I need the plate that joins the tops of a guide robot's two leg tubes and carries its waist. Datum: the waist's vertical axis. The tubes are steel, 40 mm outside and 34 inside, and end under the plate at x = ±68. Cables leave each tube upward through a grommet for a 25 mm hole.

On top sits a bearing seat with a 99 mm flange. Its 70 mm boss hangs 11 mm below the flange, and four M4 screws on an 83 mm circle, at 45° to x, reach 7.4 mm below it. Two shell-mounting blocks hang underneath on M4 screws at (±42, ±42), which reach 8 mm above the blocks.

The load is 130 N of weight, a tilting moment of 42 N m in any direction and 40 N m of twist. The pelvis shell leaves an oval about 250 × 138 mm. It's used indoors. We need 100 a year.

The plate has to tie two tubes together and give the waist a stiff seat, with threads for everything that bolts to it. Mild steel S235 welds straight to the tubes, and a flat laser-cut blank needs only drilling and tapping before it is welded. The welds pull the plate out of flat, though, and a seat screwed to a bowed face would pinch its bearing. So after welding the top must be milled under the seat's flange, flat within 0.03 mm, with no more than 0.3 mm taken off.

I make it 8 mm thick. The seat's screws then find 7.4 mm of thread and the blocks' screws 8 mm, so no nuts are needed inside the pelvis. A tilting moment of 42 N m splits into 21 N m on each side. The weakest section runs through the seat's screws and the centre hole. Its net width is 108 − 40 − 8 = 60 mm, which gives 21,000/(60 × 8²/6) = 33 MPa. Where milling leaves 7.7 mm, it is 35 MPa.

The centre hole is 71 mm, half a millimetre clear of the boss all round. The outline is 200 × 108 mm and tapers toward the ends to suit the oval. It leaves 12 mm outside each tube for the weld fillet. The 25 mm cable holes are smaller than the tubes' bore, so the grommets sit on solid plate.

The model, in build123d:

```python
"""Pelvis plate. The origin lies on the waist's axis at floor level, so the plate's underside is at z = 1072."""

import math
from build123d import *

def paired(*points):
    """Each point and its mirror image across the middle."""
    return [(s * u, *rest) for u, *rest in points for s in (1, -1)]


X, Y, Z = Vector(1, 0, 0), Vector(0, 1, 0), Vector(0, 0, 1)
FLOW = -1  # marks a point of an outline that the line flows through; any other third number is a corner's radius
LEG_X = 68
POST_BORE = 25  # cable hole over each leg tube
PELVIS_PLATE_Z, PELVIS_PLATE_T = 1072, 8
PELVIS_PLATE = [(40, -54, 20), (100, -30, 16), (100, 30, 16), (40, 54, 20)]
PELVIS_SCREWS = paired((42, 42), (42, -42))
RING_OUTER_CIRCLE = 83
SEAT_BOSS = 70


def sin(degrees):
    return math.sin(math.radians(degrees))


def cos(degrees):
    return math.cos(math.radians(degrees))


def ring_of(diameter, count=4, start=45):
    """Points on a pitch circle."""
    return [(diameter / 2 * cos(start + 360 * k / count), diameter / 2 * sin(start + 360 * k / count)) for k in range(count)]


def symmetric(half):
    """A whole outline from its +u half."""
    return [*half, *((-u, *rest) for u, *rest in reversed(half) if u)]


def shifted(points, gap, closed=True):
    """The points moved sideways by gap, to the right of their run."""
    out, count = [], len(points)
    for k, p in enumerate(points):
        pairs = [(points[k - 1], p), (p, points[(k + 1) % count])][(not closed and k == 0):(1 if not closed and k == count - 1 else 2)]
        normals = [Vector(b[1] - a[1], a[0] - b[0]).normalized() for a, b in pairs]
        way = (normals[0] + normals[-1]).normalized()
        way *= gap / max(way.dot(normals[0]), 0.3)
        out.append((p[0] + way.X, p[1] + way.Y, *p[2:]))
    return out


def figure(points, grow=0):
    """A face from corners (u, v), rounded corners (u, v, radius) and points that it flows through (u, v, FLOW)."""
    points = list(points)
    if sum(a[0] * b[1] - a[1] * b[0] for a, b in zip(points, points[1:] + points[:1])) < 0:
        points.reverse()
    if grow:
        points = shifted(points, grow)
    corners = [k for k, p in enumerate(points) if p[2:] != (FLOW,)]
    if not corners:
        return Face(Wire([Edge.make_spline([Vector(p[:2]) for p in points], periodic=True)]))
    points = points[corners[0]:] + points[:corners[0]]
    edges, run, first = [], [], None
    for k, p in enumerate(points):
        here = enter = leave = Vector(p[:2])
        if p[2:] == (FLOW,):
            run.append(here)
            continue
        if p[2:] and p[2]:
            back, on = ((Vector(q[:2]) - here).normalized() for q in (points[k - 1], points[(k + 1) % len(points)]))
            half = back.get_angle(on) / 2
            enter, leave = (here + way * p[2] * cos(half) / sin(half) for way in (back, on))
            edges.append(Edge.make_three_point_arc(enter, here + (back + on).normalized() * p[2] * (1 / sin(half) - 1), leave))
        if run:
            edges += joining([*run, enter])
        run, first = [leave], enter if first is None else first
    return Face(Wire(edges + joining([*run, first])))


def joining(run):
    if len(run) > 2:
        return [Edge.make_spline(run)]
    return [Edge.make_line(*run)] if (run[1] - run[0]).length > 1e-5 else []


def disc(centre, diameter):
    return Face(Wire.make_circle(diameter / 2, Plane((*centre, 0))))


def across(axis, level):
    """The sketch plane square to an axis: (y, z) on x, (x, z) on y, (x, y) on z."""
    return {"x": Plane.YZ.offset(level), "y": Plane.XZ.offset(-level), "z": Plane.XY.offset(level)}[axis]


def pad(faces, axis, start, end, mode=Mode.ADD):
    """Extrudes sketches along an axis between two levels."""
    faces = faces if isinstance(faces, list) else [faces]
    return extrude([across(axis, min(start, end)) * face for face in faces], abs(end - start), dir={"x": X, "y": Y, "z": Z}[axis], mode=mode)


def pocket(faces, axis, start, end):
    pad(faces, axis, start, end, Mode.SUBTRACT)


def holes(centres, diameter, axis, start, end):
    pocket([disc(c, diameter) for c in centres], axis, start, end)


low, top = PELVIS_PLATE_Z, PELVIS_PLATE_Z + PELVIS_PLATE_T
with BuildPart() as plate:
    pad(figure(symmetric(PELVIS_PLATE)), "z", low, top)
    holes(paired((LEG_X, 0)), POST_BORE, "z", low, top)
    holes([(0, 0)], SEAT_BOSS + 1, "z", low, top)
    holes(ring_of(RING_OUTER_CIRCLE, 4, 45), 4, "z", low, top)
    holes(PELVIS_SCREWS, 4, "z", low, top)

result = plate.part
```
